Front cover for a 20 mm bore air cylinder: 5,000 a year, 10 bar, −20 to 80 °C. Datum: the face on the barrel, z outward, seen from outside, y up.

- Thickness 12 mm. It centres in the barrel's H8 bore, 2.2 mm deep, sealed by an 18×1 O-ring.
- Axis: rod bush 10×12×7 and a 10×14×3.6 rod seal with wiper, for a 14×3 groove.
- Guide bushes 6×8×10 at (11, 11) and (−11, −11).
- M8 screws at the other two corners, heads 10.5×7, sunk.
- Cushion ring 16.3×13×3 with a 17×0.7 bead behind. It takes 1.6 kN. The piston's 0.9 mm boss must touch it 1.1 mm before metal meets.
- M5 port on top at z = 6, feeding the rod side.
- T-slots left, right and below: mouth 5.5, inside 6.9, floor 11.75 and lips 15.4 from the axis.

The outline and its slots suit a slice of solid extruded 6061-T6. Spigot, bush seat and seal groove are turned in one chucking, so they run true to each other; anodising follows.

The cushion's floor lies at 3 + 0.9 − 2.2 − 1.1 = 0.6 mm. From there the depth is fully used: 7 mm of bush, a 0.6 mm land, 3 mm of seal groove and a 0.8 mm lip reach z = 12 mm. The guide bushes press in from the inner side against 1.5 mm lips. An undercut holds the cushion's bead.

The port sits 2.6 mm right of centre, away from the upper screw. That leaves 5.6 mm to the screw's seat and 1.9 mm to the guide bush's seat. A 1.5 mm drilling at 7.4 mm radius takes the air past the rod bush, and a notch leads it under the cushion. The wall between drilling and bush is only 0.65 mm.

The part in CadQuery (millimetres):

```python
"""Front cover."""

import math
import cadquery as cq

BORE = 20
SIDE = 35.5  # across the cover
COVER_T = 12
MOUNT_PITCH = 22  # ISO 21287 mounting square
LEAD_IN = 0.3
BREAK = 0.1  # at the mouths of plain holes
PITCH = {4: 0.7, 5: 0.8, 6: 1, 8: 1}  # M8 is the fine thread M8 x 1
CORE = {d: round(d - p, 1) for d, p in PITCH.items()}  # tap drills
POINT = math.tan(math.radians(20))  # length of a 140 degree drill point for each mm of radius
FLANK_R = 12.5  # the sides lean in above and below the mounting holes
FLANK_ANGLE = 28
CORNER_R = 1
COVER_EDGE = 0.2
SLOT_ANGLES = (0, 180, 270)
SLOT_MOUTH = 5.5
SLOT_W = 6.9
SLOT_FLOOR = SIDE / 2 - 6
SLOT_LIP = SIDE / 2 - 2.35
SLOT_FLOOR_R = 0.8
SLOT_R = 0.4
SLOT_LIP_R = 0.25
MOUNTS = [(x * MOUNT_PITCH / 2, y * MOUNT_PITCH / 2) for x, y in ((1, 1), (-1, 1), (-1, -1), (1, -1))]
GUIDES = MOUNTS[0::2]
FRONT_MOUNTS = MOUNTS[1::2]
SCREW_HEAD_H = 7
SCREW_SEAT_D = 11
SCREW_SEAT_DEPTH = SCREW_HEAD_H + 0.1
SCREW_HOLE_D = 8.5
SPIGOT_D = BORE - 0.04
SPIGOT_L = 2.2
SPIGOT_EDGE = 0.2
CORD = 1  # of all O-rings
GLAND_DEPTH = 0.78 * CORD
GLAND_W = 1.3 * CORD
GLAND_FROM = 0.2  # from the cover's face
PORT_THREAD = 5  # M5 air port
PORT_FROM_END = 6
PORT_Z = COVER_T - PORT_FROM_END
PORT_OFFSET = 2.6
PORT_MOUTH_D = 5.3
PORT_THREAD_L = 4.5 + 2.5 * PITCH[PORT_THREAD]  # the full thread of ISO 16030 and the tap's lead
PORT_DRILL_L = PORT_THREAD_L + 1.5
DUCT_D = 2  # down from each port
FEED_D = 1.5  # beside the rod bush to the front chamber
FEED_RADIUS = 7.4
FEED_Y = math.sqrt(FEED_RADIUS**2 - PORT_OFFSET**2)
FEED_ANGLE = math.degrees(math.atan2(FEED_Y, PORT_OFFSET))
FRONT_DUCT_L = SIDE / 2 - FEED_Y + 0.4
NOTCH_D = 4  # leads the feed out under the cushion
NOTCH_RADIUS = 6
NOTCH_DEPTH = 1.2
WIPER_HOLE_D = 12.2
WIPER_LIP_T = 0.8
ROD_SEAL_D = 14
ROD_SEAL_GROOVE_W = 3
ROD_LAND_D = 10.6  # between seal and bush
ROD_LAND_T = 0.6
GUIDE_LIP_D = 6.6
GUIDE_LIP_T = 1.5
CUSHION_D = 16.3
CUSHION_T = 3
CUSHION_TRAVEL = 1.1  # from the piston to the spigot as the cushion is touched
CUSHION_BEAD_D = 17  # snaps behind the seat's lip
CUSHION_BEAD_T = 0.7
CUSHION_SEAT_D = CUSHION_D + 0.1
UNDERCUT_D = CUSHION_BEAD_D + 0.1
UNDERCUT_W = CUSHION_BEAD_T + 0.1
CORE_BOSS_L = 0.9
FRONT_FLOOR = CUSHION_T + CORE_BOSS_L - SPIGOT_L - CUSHION_TRAVEL  # of the seat in the cover
BUSH_WALL = 1
SEAL_GROOVE_Z = COVER_T - WIPER_LIP_T - ROD_SEAL_GROOVE_W  # in the front cover
ROD_D = 10
GUIDE_D = 6


def outline_corners():
    """Corners (x, y, radius) of the outline with its three sensor slots, anticlockwise."""
    half, lean = SIDE / 2, math.radians(FLANK_ANGLE)
    knee = MOUNT_PITCH / 2 + FLANK_R * math.tan(lean / 2)
    flank = [(half, knee, FLANK_R), (half - (half - knee) * math.tan(lean), half, CORNER_R)]
    slot = [(SLOT_FLOOR, SLOT_W / 2, SLOT_FLOOR_R), (SLOT_LIP, SLOT_W / 2, SLOT_R), (SLOT_LIP, SLOT_MOUTH / 2, SLOT_LIP_R), (half, SLOT_MOUTH / 2, SLOT_R)]
    corners = [(sx * x, sy * y, r) for x, y, r in flank for sx in (1, -1) for sy in (1, -1)]
    order = [math.atan2(y, x) % math.tau for x, y, _ in corners]
    for angle in map(math.radians, SLOT_ANGLES):
        c, s = round(math.cos(angle)), round(math.sin(angle))
        for x, y, r in [(x, -y, r) for x, y, r in slot[::-1]] + slot:
            corners.append((c * x - s * y, s * x + c * y, r))
            order.append(angle)
    return [corner for _, corner in sorted(zip(order, corners), key=lambda pair: pair[0])]


def outline():
    """The closed outline with its corners rounded."""
    corners = outline_corners()
    points = [cq.Vector(x, y) for x, y, _ in corners]
    arcs = []
    for i, (_, _, r) in enumerate(corners):
        corner = points[i]
        back = (points[i - 1] - corner).normalized()
        ahead = (points[(i + 1) % len(points)] - corner).normalized()
        setback = r / math.tan(back.getAngle(ahead) / 2)
        arcs.append((corner + back * setback, corner + ahead * setback))
    section = cq.Workplane("XY").moveTo(arcs[-1][1].x, arcs[-1][1].y)
    for start, end in arcs:
        section = section.lineTo(start.x, start.y).tangentArcPoint((end.x, end.y), relative=False)
    return section.close()


def turned(*points, plane="XZ", origin=(0, 0, 0)):
    """The round piece through (diameter, height) points, about the plane's y axis."""
    return cq.Workplane(plane, origin=origin).polyline([(d / 2, h) for d, h in points]).close().revolve(360, (0, 0), (0, 1))


def rims(part, d, z):
    """The circular edges of that diameter at that height."""
    return part.edges("%CIRCLE").filter(lambda e: abs(2 * e.radius() - d) < 1e-3 and abs(e.Center().z - z) < 1e-3)


# z = 0 is the face on the barrel; the spigot points to -z
cover = outline().extrude(COVER_T).faces("<Z or >Z").edges().chamfer(COVER_EDGE)

# spigot with its O-ring groove and the cushion's seat
gland_d = BORE - 2 * GLAND_DEPTH
cover = (
    cover.union(cq.Workplane("XY").circle(SPIGOT_D / 2).extrude(-SPIGOT_L))
    .cut(turned((gland_d, -GLAND_FROM), (BORE, -GLAND_FROM), (BORE, -GLAND_FROM - GLAND_W), (gland_d, -GLAND_FROM - GLAND_W)))
    .cut(turned((0, -SPIGOT_L), (CUSHION_SEAT_D, -SPIGOT_L), (CUSHION_SEAT_D, FRONT_FLOOR - UNDERCUT_W),
                (UNDERCUT_D, FRONT_FLOOR - UNDERCUT_W), (UNDERCUT_D, FRONT_FLOOR), (0, FRONT_FLOOR)))
)
cover = rims(cover, SPIGOT_D, -SPIGOT_L).chamfer(SPIGOT_EDGE)
cover = rims(cover, CUSHION_SEAT_D, -SPIGOT_L).chamfer(LEAD_IN)

# seats of the cover screws
cover = (
    cover.copyWorkplane(cq.Workplane("XY", origin=(0, 0, COVER_T)))
    .pushPoints(FRONT_MOUNTS)
    .cboreHole(SCREW_HOLE_D, SCREW_SEAT_D, SCREW_SEAT_DEPTH)
)
cover = rims(cover, SCREW_SEAT_D, COVER_T).chamfer(LEAD_IN)

# M5 port and its duct
core_d = CORE[PORT_THREAD]
cover = cover.cut(
    turned(
        (0, 0),
        (PORT_MOUTH_D, 0),
        (PORT_THREAD, -(PORT_MOUTH_D - PORT_THREAD) / 2),
        (PORT_THREAD, -PORT_THREAD_L),
        (core_d, -PORT_THREAD_L),
        (core_d, -PORT_DRILL_L),
        (DUCT_D, -PORT_DRILL_L - (core_d - DUCT_D) / 2 * POINT),
        (DUCT_D, -FRONT_DUCT_L),
        (0, -FRONT_DUCT_L - DUCT_D / 2 * POINT),
        plane="XY",
        origin=(PORT_OFFSET, SIDE / 2, PORT_Z),
    )
)

# seat of the rod bush, land, seal groove and wiper opening
rod_seat_d, guide_seat_d = ROD_D + 2 * BUSH_WALL, GUIDE_D + 2 * BUSH_WALL
land, lip = SEAL_GROOVE_Z - ROD_LAND_T, COVER_T - WIPER_LIP_T
cover = cover.cut(
    turned((0, FRONT_FLOOR), (rod_seat_d, FRONT_FLOOR), (rod_seat_d, land), (ROD_LAND_D, land), (ROD_LAND_D, SEAL_GROOVE_Z), (ROD_SEAL_D, SEAL_GROOVE_Z),
           (ROD_SEAL_D, lip), (WIPER_HOLE_D, lip), (WIPER_HOLE_D, COVER_T), (0, COVER_T))
)

# seats of the guide bushes
guides = cq.Workplane("XY").pushPoints(GUIDES)
cover = cover.cut(guides.circle(guide_seat_d / 2).extrude(COVER_T - GUIDE_LIP_T))
guides = cq.Workplane("XY").pushPoints(GUIDES)
cover = cover.cut(guides.circle(GUIDE_LIP_D / 2).extrude(COVER_T))
cover = (
    rims(cover, rod_seat_d, FRONT_FLOOR)
    .add(rims(cover, guide_seat_d, 0))
    .add(rims(cover, GUIDE_LIP_D, COVER_T))
    .chamfer(LEAD_IN)
)
cover = rims(cover, WIPER_HOLE_D, COVER_T).chamfer(BREAK)

# air feed from the port's duct, and the notch that leads it under the cushion
cover = cover.cut(
    turned((0, FRONT_FLOOR), (FEED_D, FRONT_FLOOR), (FEED_D, PORT_Z), (0, PORT_Z + FEED_D / 2 * POINT), origin=(PORT_OFFSET, FEED_Y, 0))
)
notch = (
    cq.Workplane("XY", origin=(0, 0, FRONT_FLOOR))
    .polarArray(NOTCH_RADIUS, FEED_ANGLE, 360, 1)
    .circle(NOTCH_D / 2)
    .extrude(NOTCH_DEPTH)
)
result = cover.cut(notch)
```
